Two motor controllers in each wing of a small plane need a lid that also carries and cools them. The lid closes a window of 44 × 64 mm in the wing's flat foam underside and must lie flush there, since the seat is moulded to suit it. The controllers, each 13 × 28 mm with its long side along the window's, lie side by side with their centres 11 mm either side of the window's centre. Each is taken to lose about 4 W in the hover, in air of up to 35 °C. The lid is glued into its seat, without screws, yet has to come off for service, and 8,000 are needed a year.

Heat decides the material: aluminium spreads it from the controllers over the whole lid, where plastic would keep it under them. Alloy 5052 resists weather bare. At 8,000 a year a compound die pays, and it cuts outline and vents in one stroke, so they always line up.

The sheet is 0.6 mm thick, enough to carry two light controllers and little to sink into foam. A lap of 4 mm round the window gives 52 × 72 mm, with corners of 4 mm radius. A small dab of soft silicone at each corner of the lap holds the lid, and a hook through the vents pulls it off again.

The controllers cover the middle 28 mm of the length. Twelve slots of 14 × 3 mm fill the ends, six at each, and open about 480 mm² for air. They start 2.5 mm from the controllers and stop 1.5 mm short of the foam seat, so none is blocked. The strips between them are 2.5 mm wide, four times the sheet's thickness, which the punch leaves flat. Temperature in a long hover still has to be tested.

As drawn, the lid is too small a cooler for a long hover. Its two faces have about 6,500 mm² together and shed some 10 W/m²K in nearly still air, so 8 W would bring it about 120 °C above the air, while the foam may soften from about 80 °C. Lid and controllers, some 23 g in all, store about 19 J/K and warm by 25 °C in a minute, from 35 °C to 60 °C. So each hover must be kept to one minute, with cruise to cool the lid in between; for longer ones a flush lid is not enough. To stay at 60 °C it would need about 32,000 mm², five times what it has, and fins of that size neither fit in the bay nor may hang below the wing. No flush lid in still air cures this, so the choice is the lead engineer's: keep the controllers here and every hover to one minute, or move them out onto the booms, into the rotors' wash. Air at some 8 m/s takes about 100 W/m²K there, so 4 W from the 860 mm² that a controller 6 mm high leaves open would bring it some 47 °C above the air, clear of the foam. But the front booms fold, and two supply leads of 3 mm would fill the 6 mm hole through the joint, so that move also needs thinner leads or a wider hole, and it would leave this lid a plain cover. Until the choice is made the model keeps the controllers on the lid, and the limit of one minute stands.

The model, in FreeCAD:

```python
"""Bay cover. It is the heat sink of the wing's two speed controllers, whose plates are stuck to it."""

import FreeCAD as App
import Part
from FreeCAD import Vector

LEFT, RIGHT = 1, -1
SIDES = (LEFT, RIGHT)
BAY_COVER_L = 52
BAY_COVER_W = 72
BAY_COVER_T = 0.6
BAY_COVER_R = 4
BAY_VENT, BAY_VENTS = (14, 3), [(x, side * y) for x in (-9, 9) for y in (18, 23.5, 29) for side in SIDES]

cover = Part.makeBox(BAY_COVER_L, BAY_COVER_W, BAY_COVER_T, Vector(-BAY_COVER_L / 2, -BAY_COVER_W / 2, 0))
corners = [e for e in cover.Edges if e.BoundBox.ZLength > BAY_COVER_T / 2]
cover = cover.makeFillet(BAY_COVER_R, corners)

length, width = BAY_VENT
r = width / 2
c = length / 2 - r
outline = Part.Wire([
    Part.LineSegment(Vector(-c, -r, -1), Vector(c, -r, -1)).toShape(),
    Part.Arc(Vector(c, -r, -1), Vector(c + r, 0, -1), Vector(c, r, -1)).toShape(),
    Part.LineSegment(Vector(c, r, -1), Vector(-c, r, -1)).toShape(),
    Part.Arc(Vector(-c, r, -1), Vector(-c - r, 0, -1), Vector(-c, -r, -1)).toShape(),
])
vent = Part.Face(outline).extrude(Vector(0, 0, BAY_COVER_T + 2))
cover = cover.cut([vent.translated(Vector(x, y, 0)) for x, y in BAY_VENTS])

result = cover
Part.show(result)
```
